Eleven M6×35 bolts hold each robot arm to its drive. Their 10 mm heads would sink into the cast aluminium floor of the arm's hub, which may bear 130 MPa. Design what goes between.

The floor lies at the bottom of a round pocket, 62 mm across. The bolts stand on a 50 mm circle about its centre, at eleven of twelve even places; the twelfth is empty. Each is tightened to 14 kN. Below the floor's surface they pass 22 mm of clamped parts and then enter threads 12 mm deep, of which at least 9 mm must be used. The joint sees reversing torque of 350 N m. It is dry under a cover. 1500 arms a year.

Under a bare head the floor would see 14,000 N on 44 mm², about 316 MPa. Loose 12 mm washers bring that to 177 MPa, still over the 130 allowed, and there is no room for much larger ones at a spacing of 12.9 mm.

So one ring serves all eleven bolts. It is 61 mm outside, 0.5 mm clear of the pocket all round, and 36 mm inside. Without its holes it covers 1530 mm², but not all of that bears. No bolt loads the empty place, and the ring widens a head's 10 mm footprint only by about 1.6 times its own thickness, to 14.9 mm. Cut off at the ring's edges and halfway to the next bolts, and less the hole, that leaves 114 mm² for each bolt, or 123 MPa.

So the ring keeps the floor within its 130 MPa. An inside of 39 mm would miss that by 6: each bolt would have only 103 mm², and the floor would see 136 MPa. The ring also goes in as one piece instead of eleven.

I cut it by laser from 304 sheet, 3.04 mm thick. The bolts then reach 10 mm into their threads; above 4 mm of thickness they would fall short of 9. The holes are 6.6 mm, and the twelfth place stays solid.

The part in FreeCAD (millimetres):

```python
"""Hub washer."""

import math

import FreeCAD as App
import Part
from FreeCAD import Vector

CLEAR = {3: 3.4, 4: 4.5, 5: 5.5, 6: 6.6}


def circle_of(pcd, count, start=0):
    return [(pcd / 2 * math.cos(math.radians(start + 360 * k / count)), pcd / 2 * math.sin(math.radians(start + 360 * k / count))) for k in range(count)]


HUB_HOLES = circle_of(50, 12)
HUB_BOLTS = HUB_HOLES[1:]
HUB_WASHER_D = 36
HUB_WASHER_OD = 61
HUB_WASHER_T = 3.04

washer = Part.makeCylinder(HUB_WASHER_OD / 2, HUB_WASHER_T)
holes = [Part.makeCylinder(HUB_WASHER_D / 2, HUB_WASHER_T)]
for x, y in HUB_BOLTS:
    holes.append(Part.makeCylinder(CLEAR[6] / 2, HUB_WASHER_T, Vector(x, y, 0)))
washer = washer.cut(holes)

result = washer
Part.show(result)
```
